The head of a bag sealer climbs two columns on screws that a chain links at the top. This part ties the column tops together and covers the chain. Heights count from the column tops.

- Columns: 52 mm wide, 104 mm deep, 670 mm between centres. Slides inside them have 0.4 mm play, so the spacing must hold.
- At each end a tab 86 mm wide rises 17 mm, its outer face 3 mm inside the column's outer face. It is bolted to the column and welded to this part, which it carries.
- Screws: 15 mm shafts, 331 mm either side of the middle, pass upward.
- Chain: middle at 10 mm, highest link at 20 mm. The crank turns above 26 mm.
- Two chain tensioners need M5 studs through the rear, 245 and 265 mm either side of the middle, at 9 mm.
- The raised head stands 3 mm in front of the columns, and screw heads on its back take up 2.2 mm of that; its arms, just inside the columns, reach up to -41 mm.
- Chain pull: 600 N.
- Wiped daily. 600 a year.

Only 6 mm of height lies between the highest chain link and the crank, so the cover over the chain has to be sheet. A channel in 3 mm stainless 304, open below, fits there and ties the columns too. It is laser-cut and folded, short ends first.

- It measures 722 x 104 mm, flush with the columns all round, because the raised head passes 3 mm in front of them. The screw heads on its back clear the front side by only 0.8 mm. A fold 1 degree too open leans out about 0.9 mm there and would touch them, so this side must be folded to 90 degrees or up to 1 degree tighter, never wider.
- Between the columns its sides are 61 mm deep. They hide the chain from front and rear, and their lower edge stays 4 mm above the head's arms.
- Over the columns the sides are cut back to 22.5 mm, which leaves 1.5 mm above the column tops.
- The ends are folded down by the same 22.5 mm. They lie against the tabs, and close the box round the sprockets. Sides that stopped at the notch in the top would leave a 4.5 mm slot at each corner. Below their bends they therefore run 4.1 mm further, up to ends as wide as the beam, which narrows the slot to 0.4 mm. The ends cover the sides' edges because the sides are folded last, and must go 2 to 3 degrees past square before they spring back. Ends that stood between the sides with the same 0.4 mm gap would stop them at about 1.5 degrees. The notch, 7.5 mm square at each corner of the top, is filled with weld and ground flush.
- Two 17 mm holes pass the 15 mm screw shafts. Four 5.5 mm holes in the rear side take the tensioners' studs.

The part in CadQuery (millimetres):

```python
"""Top beam. A channel, open below and notched over the columns; its top is z = 0, 24 mm above the column tops.
COLUMN_TOP and BEAM_TOP count from the floor."""

import cadquery as cq

SIDES = (-1, 1)
RELIEF = 0.5  # between a bend and the flange beside it
CLEAR = {3: 3.4, 4: 4.5, 5: 5.5, 6: 6.6, 8: 9}  # ISO 273 clearance holes
CHAIN_PITCH = 9.525
BASE_L = 750
SIDE_W = 80
SIDE_X = (BASE_L - SIDE_W) / 2
COLUMN_X = SIDE_X
COLUMN_W = 52
COLUMN_D = 104
COLUMN_TOP = 1236
COLUMN_T, COLUMN_R = 3, 4
COLUMN_OUT = COLUMN_X + COLUMN_W / 2
BEAM_TOP = 1260
BEAM_H = 61
BEAM_GAP = 1.5
BEAM_HOLE, BEAM_END_GAP = 17, 0.4
LIFT_SPAN = 69.5  # between the screws, in chain pitches
SCREW_X = LIFT_SPAN * CHAIN_PITCH / 2
SHOE_X = 255  # one near each sprocket: pushed in 25, the two take up 10 of chain
SHOE_STUDS = 20
SHOE_STUD_Z = -12


def folded(plane, half, height, t, r):
    """The section of a bent channel, open below, its top on the plane's x axis; r is the inside radius."""
    bend = r + t
    return (
        cq.Workplane(plane)
        .moveTo(-half, -height)
        .lineTo(-half, -bend)
        .tangentArcPoint((bend, bend))
        .lineTo(half - bend, 0)
        .tangentArcPoint((bend, -bend))
        .lineTo(half, -height)
        .lineTo(half - t, -height)
        .lineTo(half - t, -bend)
        .tangentArcPoint((-r, r))
        .lineTo(-half + bend, -t)
        .tangentArcPoint((-r, -r))
        .lineTo(-half + t, -height)
        .close()
    )


d, bend, short = COLUMN_D / 2, COLUMN_R + COLUMN_T, BEAM_TOP - COLUMN_TOP - BEAM_GAP

beam = folded("YZ", d, BEAM_H, COLUMN_T, COLUMN_R).extrude(COLUMN_OUT - bend - RELIEF, both=True)

notches = (
    cq.Workplane("XY", origin=(0, 0, -short - BEAM_H))
    .pushPoints([(s * COLUMN_OUT, 0) for s in SIDES])
    .box(2 * (COLUMN_W + BEAM_GAP), COLUMN_D, BEAM_H, centered=(True, True, False))
)
beam = beam.cut(notches)

ends = folded("XZ", COLUMN_OUT, short, COLUMN_T, COLUMN_R).extrude(d - bend - RELIEF, both=True)
beam = beam.union(ends)

# below the bends the end flanges widen to the full depth and the sides run up to them, with a 0.4 mm slot at each corner;
# the notches left in the top are filled with weld, which isn't drawn
flanges = (
    cq.Workplane("XY", origin=(0, 0, -short))
    .pushPoints([(s * (COLUMN_OUT - COLUMN_T / 2), 0) for s in SIDES])
    .box(COLUMN_T, COLUMN_D, short - bend - RELIEF, centered=(True, True, False))
)
side_ends = (
    cq.Workplane("XY", origin=(0, 0, -short))
    .pushPoints([(0, s * (d - COLUMN_T / 2)) for s in SIDES])
    .box(2 * (COLUMN_OUT - COLUMN_T - BEAM_END_GAP), COLUMN_T, short - bend - RELIEF, centered=(True, True, False))
)
beam = beam.union(flanges).union(side_ends)

screw_holes = (
    cq.Workplane("XY")
    .pushPoints([(s * SCREW_X, 0) for s in SIDES])
    .circle(BEAM_HOLE / 2)
    .extrude(-COLUMN_T)
)
stud_holes = (
    cq.Workplane("XZ", origin=(0, d, 0))
    .pushPoints([(s * SHOE_X + k * SHOE_STUDS / 2, SHOE_STUD_Z - COLUMN_T) for s in SIDES for k in SIDES])
    .circle(CLEAR[5] / 2)
    .extrude(COLUMN_T)
)

result = beam.cut(screw_holes).cut(stud_holes)
```
